- Leads a 6 mm encoder cable straight up out of a motor's cover, and seals it by squeezing a rubber bush.
- Datum: the flat seat on the cover, a pocket of 23 x 13 with a 6.5 hole in its middle.
- Bush: 9 across at its foot and 9.3 under its cone, 8.6 tall, its upper end a cone that narrows to 6.5. It needs about 0.6 of squeeze along its height.
- Two M2.5 threads in the seat, right through the cover's wall, 8.2 to each side of the middle along the pocket; the screws are 10 long, should reach 4 deep and are put in with thread lock.
- Nothing may stand more than 20 above the seat.
- Wet cleaning; the motor is warm to the touch and beyond. Quantity: 5,000 a year.

The screws' length settles the height of their seats: 10 less 4 in the thread leaves 6. The bush settles the rest. Its cavity is 8 deep, so closing the outlet squeezes the 8.6 bush by the 0.6 that it needs, and the cavity's cone presses it inward on the cable.

The body is 22 x 12, which drops into the pocket with 0.5 all round, and 10.5 tall. A mouth of about 6.5 above the bush guides the cable.

The screw heads stand in notches 5 wide, open at the ends and top, so a straight key reaches them. Their threads open into the cover, where the bush keeps no water out, so the thread lock must seal them. Between bush and screw holes the wall is 2.1, and beside the bush it is 1.4. It is thinnest, at 1.3, between bush and notches and between the screw holes and the body's ends.

It is moulded in glass-filled PBT, which keeps its clamping force when warm. Every face has draft, and cavity and notches open straight up or down, so the mould needs no slides.

CAD program (CadQuery, mm):

```python
"""Encoder outlet."""

import cadquery as cq

DRAFT = 1
CLEAR = {2.5: 2.9, 3: 3.4, 4: 4.5, 5: 5.5, 6: 6.6}
OUTLET_SEAT_H = 6
OUTLET_NOTCH_W = 5
SIGNAL_W = 22
SIGNAL_L = 12
SIGNAL_H = 10.5
SIGNAL_SCREW_X = 8.2
BUSH_D = 9
BUSH_H = 8

SIGNAL_HOLE_D = 6.5

SIGNAL_SCREWS = [(SIGNAL_SCREW_X, 0), (-SIGNAL_SCREW_X, 0)]

body = (
    cq.Workplane("XY")
    .placeSketch(cq.Sketch().rect(SIGNAL_W, SIGNAL_L).vertices().fillet(2))
    .extrude(SIGNAL_H, taper=DRAFT)
)

screw_notches = (
    cq.Workplane("XY", origin=(0, 0, OUTLET_SEAT_H))
    .pushPoints([(SIGNAL_SCREW_X + 5, 0), (-SIGNAL_SCREW_X - 5, 0)])
    .slot2D(10 + OUTLET_NOTCH_W, OUTLET_NOTCH_W)
    .extrude(SIGNAL_H, taper=-DRAFT)
)

bore = (
    cq.Workplane("XZ")
    .polyline([
        (0, 0),
        (BUSH_D / 2 + 0.1, 0),
        (BUSH_D / 2 - 0.1, BUSH_H - 1.5),
        (SIGNAL_HOLE_D / 2, BUSH_H),
        (SIGNAL_HOLE_D / 2 - 0.05, SIGNAL_H),
        (0, SIGNAL_H),
    ])
    .close()
    .revolve(360, (0, 0, 0), (0, 1, 0))
)

screw_holes = (
    cq.Workplane("XY")
    .pushPoints(SIGNAL_SCREWS)
    .circle((CLEAR[2.5] + 0.1) / 2)
    .extrude(OUTLET_SEAT_H, taper=0.6)
)

result = body.cut(screw_notches).cut(bore).cut(screw_holes)
```
